- Joins a robot's roll reducer to its forearm tube and turns with them, ±190 degrees.
- Datum: the reducer's output face.
- Output: 76 mm outside, 2 mm spigot length, twelve M4 threads on 57 mm. Behind it the reducer's fixed flange is 115 mm across, and the elbow's face is 21 mm behind the datum.
- The tube's flange starts 36 mm ahead: 112 mm across, six M5 screws on 100 mm, a 70 mm spigot 3 mm long, and a 5 mm dowel on the same circle.
- A standing 25 mm cable tube ends in the middle; a plain bush, 32 mm outside, runs on it.
- Load: 96 N m of torque and up to 258 N m of tilt.
- Dust must be kept off the reducer, and the axis needs a zero mark.
- 100 a year.

Everything here is round and must run true, so I turn the collar from 6061-T6.

An 8 mm web bolts to the reducer, with a 2 mm recess that centres on the 76 mm output. Twelve M4 screws at 4 kN hold 12 x 4,000 x 0.12 x 0.0285 = 164 N m by friction, above the 96 N m. The tilt adds at most 1.5 kN to one screw.

In front, a 70 mm bore leaves room for those screw heads and a driver, and takes the tube's spigot at its mouth. The thick ring round it holds six M5 threads, 12 mm deep, and the pressed dowel that clocks the tube.

A thin skirt, 118 mm inside and 124 mm outside, reaches back over the reducer. It clears the fixed flange by 1.5 mm and stops 2 mm short of the elbow. That narrow gap keeps most dust out without rubbing. The zero mark is drilled beside it. The web's 32 mm bore takes the bush.

The model, in CadQuery:

```python
"""Forearm collar."""

import cadquery as cq

PITCH = {3: 0.5, 4: 0.7, 5: 0.8, 6: 1, 8: 1.25, 10: 1.5, 12: 1.75, 14: 2, 16: 2}  # ISO 261 coarse
TAP_DRILL = {3: 2.5, 4: 3.3, 5: 4.2, 6: 5, 8: 6.8, 10: 8.5, 12: 10.2, 14: 12, 16: 14}
CLEAR = {3: 3.4, 4: 4.5, 5: 5.5, 6: 6.6, 8: 9, 10: 11, 12: 13.5, 16: 17.5}  # ISO 273 medium
LEAD = 0.5  # lead-in chamfer of seats and spigots
PRESSED = {4: 3.98, 5: 4.98, 6: 5.98, 12: 11.97, 16: 15.97, 20: 19.97, 25: 24.97}  # reamed holes that grip an m6 pin
MARK, MARK_DEPTH = 2, 1.6  # two spots across each joint line up at its zero, within half a turn of the motor, whose encoder gives the rest
ROLL_GEAR = dict(flange=115, out_z=21, out_d=76, out_pcd=57, out_count=12, out_screw=4, pilot=2)
ROLL_SEAT = 95
GUARD_SEAT = 32
COLLAR_END, COLLAR_D, COLLAR_WEB = 152, 124, 8
TUBE_REAR = (112, 100, 78)
TUBE_SCREWS = 6
TUBE_SPIGOT = (70, 3)

COLLAR_L = COLLAR_END - ROLL_SEAT - ROLL_GEAR["out_z"]

guard_r = GUARD_SEAT / 2
pilot_r, pilot_z = ROLL_GEAR["out_d"] / 2, -ROLL_GEAR["pilot"]
skirt_r, skirt_z = (ROLL_GEAR["flange"] + 3) / 2, 2 - ROLL_GEAR["out_z"]
spigot_r = TUBE_SPIGOT[0] / 2

# (radius, z) corners of the turned section
COLLAR = [
    (guard_r, 0),
    (pilot_r, 0),
    (pilot_r, pilot_z + LEAD),
    (pilot_r + LEAD, pilot_z),
    (skirt_r, pilot_z),
    (skirt_r, skirt_z),
    (COLLAR_D / 2 - LEAD, skirt_z),
    (COLLAR_D / 2, skirt_z + LEAD),
    (COLLAR_D / 2, COLLAR_WEB),
    (TUBE_REAR[0] / 2, COLLAR_L),
    (spigot_r + LEAD, COLLAR_L),
    (spigot_r, COLLAR_L - LEAD),
    (spigot_r, COLLAR_WEB),
    (guard_r + LEAD, COLLAR_WEB),
    (guard_r, COLLAR_WEB - LEAD),
]

collar = cq.Workplane("XZ").polyline(COLLAR).close().revolve(360, (0, 0, 0), (0, 1, 0))

# Screws into the gear's output, straddling the x axis
collar = (
    collar.copyWorkplane(cq.Workplane("XY", origin=(0, 0, COLLAR_WEB)))
    .polarArray(ROLL_GEAR["out_pcd"] / 2, 180 / ROLL_GEAR["out_count"], 360, ROLL_GEAR["out_count"])
    .hole(CLEAR[ROLL_GEAR["out_screw"]], COLLAR_WEB)
)

# Blind threads for the tube, drilled three pitches deeper, and its dowel
collar = (
    collar.copyWorkplane(cq.Workplane("XY", origin=(0, 0, COLLAR_L)))
    .polarArray(TUBE_REAR[1] / 2, 0, 360, TUBE_SCREWS)
    .hole(5, 12)
    .polarArray(TUBE_REAR[1] / 2, 0, 360, TUBE_SCREWS)
    .hole(TAP_DRILL[5], 12 + 3 * PITCH[5])
    .pushPoints([(0, TUBE_REAR[1] / 2)])
    .hole(PRESSED[5], 11)
)

zero_mark = (
    cq.Workplane("XY", origin=(COLLAR_D / 2, 0, 7 - ROLL_GEAR["out_z"]))
    .polyline([(1, 0), (1, MARK / 2), (0.3 * MARK - MARK_DEPTH, MARK / 2), (-MARK_DEPTH, 0)])
    .close()
    .revolve(360, (0, 0, 0), (1, 0, 0))
)

result = collar.cut(zero_mark)
```
